A small motor sits in the open neck of a gearbox, and this piece keeps it pressed onto its seat while the car is handled. It must come off by hand for repairs. Make 200,000 a year.

Distances x run along the motor's axis from the gearbox's axle; heights are from the motor's axis.

- Neck: flat faces at ±8.6, ending at x 38.6.
- On each face a hook 5.4 wide: stem from x 32.2 to 33.8, lip reaching back to x 31, with 1.3 free beneath it and its top 2.3 above the face.
- Motor: 19 g, flats 15.1 apart, rear face at x 52.6 with edges rounded 1.5, and a rear bearing boss 10 across and 2.2 high.
- Two solder tags leave one flat at x 50, 5.4 either side of the middle.

Something that stretches over two hooks and keeps pulling wants an elastic material, so this is a U-shaped band in TPU, moulded round a core.

It is made 0.3 mm short at the hooks and 0.3 mm short at the motor's rear face. Fitted, it stretches 0.6 mm over about 20 mm, or 3 %, and that pull seats the motor.

The band is 0.8 mm thick and 8.4 mm wide at the hooks, narrowing to under 8 mm at the motor's end, so it passes between the solder tags with over 1 mm on each side. Behind the motor it widens into a ring 14 mm across, with a 10.2 mm hole that drops over the bearing boss and keeps the band centred.

Each end is an eye 11 mm wide and 1.2 mm thick, which just fits under the hook's lip. Its window is 4.6 x 6 mm, large enough to pass over the 2.8 mm long hook head before it slides back under the lip.

CAD program (FreeCAD, mm):

```python
"""Strap."""

import math

import FreeCAD as App
import Part
from FreeCAD import Vector

CASE_W = 22.5
NECK_END = 38.6
NECK_HALF = 8.6
MOTOR_SEAT = 27.6
HOOK_ROOT = 32.2
CAN_FLATS = 15.1
CAN_L = 20
CAP_L = 5
CAP_R = 1.5
MOTOR_END = MOTOR_SEAT + CAN_L + CAP_L
TAIL_D = 10
EYE_START, EYE_W, EYE_T, EYE_WINDOW = 30, 11, 1.2, (4.6, 6)
BAND_W, BAND_T, BAND_RING = 8, 0.8, 14
STRAP_STRETCH = 0.3  # it is this much short at the hooks and at the motor, and so pulls the motor onto its seat
STRAP_END = MOTOR_END - STRAP_STRETCH


def prism(points, direction):
    """A closed polygon, extruded."""
    return Part.Face(Part.makePolygon(points + points[:1])).extrude(direction)


def strap_plan(offset):
    """The strap's line round the motor, offset outward from the faces that it lies on."""
    half = [(EYE_START, NECK_HALF + 0.1 + offset), (NECK_END + 0.2, NECK_HALF + offset), (STRAP_END + offset, CAN_FLATS / 2 + offset)]
    points = [Vector(x, -CASE_W, -z) for x, z in half] + [Vector(x, -CASE_W, z) for x, z in half[::-1]]
    plan = prism(points, Vector(0, 2 * CASE_W, 0))
    corners = [e for e in plan.Edges if e.CenterOfMass.x > STRAP_END + offset - 0.01 and abs(e.CenterOfMass.y) < 0.01]
    return plan.makeFillet(CAP_R + offset, corners)


tip, (window_l, window_w) = STRAP_END + BAND_T, EYE_WINDOW
root_half = (BAND_W + 0.4) / 2
tip_half = root_half - (tip - EYE_START) / math.tan(math.radians(89))
strap = prism(
    [
        Vector(EYE_START, -root_half, -CASE_W),
        Vector(tip, -tip_half, -CASE_W),
        Vector(tip, tip_half, -CASE_W),
        Vector(EYE_START, root_half, -CASE_W),
    ],
    Vector(0, 0, 2 * CASE_W),
)
# ring round the motor's rear bearing
ring = Part.makeCylinder(BAND_RING / 2, CAP_R + BAND_T, Vector(STRAP_END - CAP_R, 0, 0), Vector(1, 0, 0))
strap = strap.fuse(ring).removeSplitter()
strap = strap.common(strap_plan(BAND_T))

# eyes
eye_half = NECK_HALF + EYE_T
eyes = Part.makeBox(NECK_END - EYE_START, EYE_W, 2 * eye_half, Vector(EYE_START, -EYE_W / 2, -eye_half))
eyes = eyes.makeFillet(1, [e for e in eyes.Edges if abs(e.CenterOfMass.z) < 0.01])
strap = strap.fuse(eyes).removeSplitter()

strap = strap.cut(strap_plan(0))
strap = strap.cut(Part.makeBox(window_l, window_w, CASE_W, Vector(HOOK_ROOT + STRAP_STRETCH, -window_w / 2, -CASE_W / 2)))
strap = strap.cut(Part.makeCylinder(TAIL_D / 2 + 0.1, 3, Vector(STRAP_END - 1.5, 0, 0), Vector(1, 0, 0)))

result = strap.removeSplitter()
Part.show(result)
```
